Please design the terminal in which a robot's feeler wire ends. It carries the touch signal from the wire into the control board.

The board is 0.8 mm thick and has a plated hole of 1.4 mm. The terminal stands on one face of it. The wire is of blackened stainless spring steel, 0.5 mm in diameter, and runs parallel to the board, 2.0 mm from that face, straight over the hole's centre. An insulating bush begins 1.05 mm ahead of that centre, and it alone must set the wire's line. The wire may arrive 0.15 mm off its nominal place in any direction, and fixing it must not pull it straight.

The bush takes the bending, so the load is slight, and the current is only a logic signal. Twenty a year.

If the hole fitted the wire, any error in the board's place would bend the feeler and shift its contact. The cross hole is therefore 0.9 mm, 0.2 mm clear all round a 0.5 mm wire. The wire lies loose until solder fills the gap, last of all. Solder does not wet blackened stainless steel with a flux that may come near the board, so the wire's last 2 mm must be ground bright, tinned thinly with acid flux and washed before the wire goes in.

The body is 2 mm in diameter, which leaves 0.55 mm of brass on each side of the hole and 0.05 mm to the bush. It is 3 mm tall. With the hole 2 mm up, another 0.55 mm closes it at the top.

A 1.2 mm spigot, 0.9 mm long, passes through the board and stands 0.1 mm proud for its solder joint. The shoulder sets the height. Sideways the spigot has 0.1 mm of play all round, which with the wire's 0.15 mm makes 0.25 mm, more than the cross hole's 0.2 mm; and the spigot can turn. So a jig must hold the post at its nominal place while it is soldered to the board, with a close-fitting pin through the cross hole to line it up with the wire. That leaves 0.05 mm, which a turn of 3 degrees would use up.

Brass C360 cuts cleanly and takes solder. The post is turned from 2 mm bar, so only the spigot is cut down, and the cross hole is drilled in a jig.

CAD program (FreeCAD, mm):

```python
"""Feeler post. Its shoulder at z = 0 is soldered to the control board; the feeler ends in the cross hole.

The body stands away from the board toward -z, and the spigot points to +z.
"""

import FreeCAD as App
import Part
from FreeCAD import Vector

CHAMFER = 0.1
BOARD_T = 0.8
BOARD_Z = 14
BUSH_PROUD = 0.1
FEELER_Z = 12
FEELER_POST_D = 2
FEELER_POST_L = 3
FEELER_SPIGOT_D = 1.2
FEELER_HOLE = 0.9  # the wire's tail lies loose in the post until it is soldered, so that it is not strained


def drill(part, at, along, d, depth):
    """A flat-bottomed hole in the part."""
    return part.cut(Part.makeCylinder(d / 2, depth, at, along))


def stepped(start, steps):
    """Round steps along z from start: (diameter, z of its end)."""
    turned = []
    for d, end in steps:
        turned.append(Part.makeCylinder(d / 2, end - start, Vector(0, 0, start)))
        start = end
    return turned[0].multiFuse(turned[1:]).removeSplitter()


def rims(part, end):
    """The round edges of a turned part's lower (0) or upper (-1) end, the smallest first."""
    circles = [e for e in part.Edges if isinstance(e.Curve, Part.Circle)]
    z = sorted(e.CenterOfMass.z for e in circles)[end]
    return sorted([e for e in circles if abs(e.CenterOfMass.z - z) < 1e-6], key=lambda e: e.Curve.Radius)


terminal = stepped(-FEELER_POST_L, [(FEELER_POST_D, 0), (FEELER_SPIGOT_D, BOARD_T + BUSH_PROUD)])
terminal = terminal.makeChamfer(CHAMFER, [rims(terminal, -1)[-1]])
terminal = drill(terminal, Vector(0, -FEELER_POST_D, FEELER_Z - BOARD_Z), Vector(0, 1, 0), FEELER_HOLE, 2 * FEELER_POST_D)

result = terminal
Part.show(result)
```
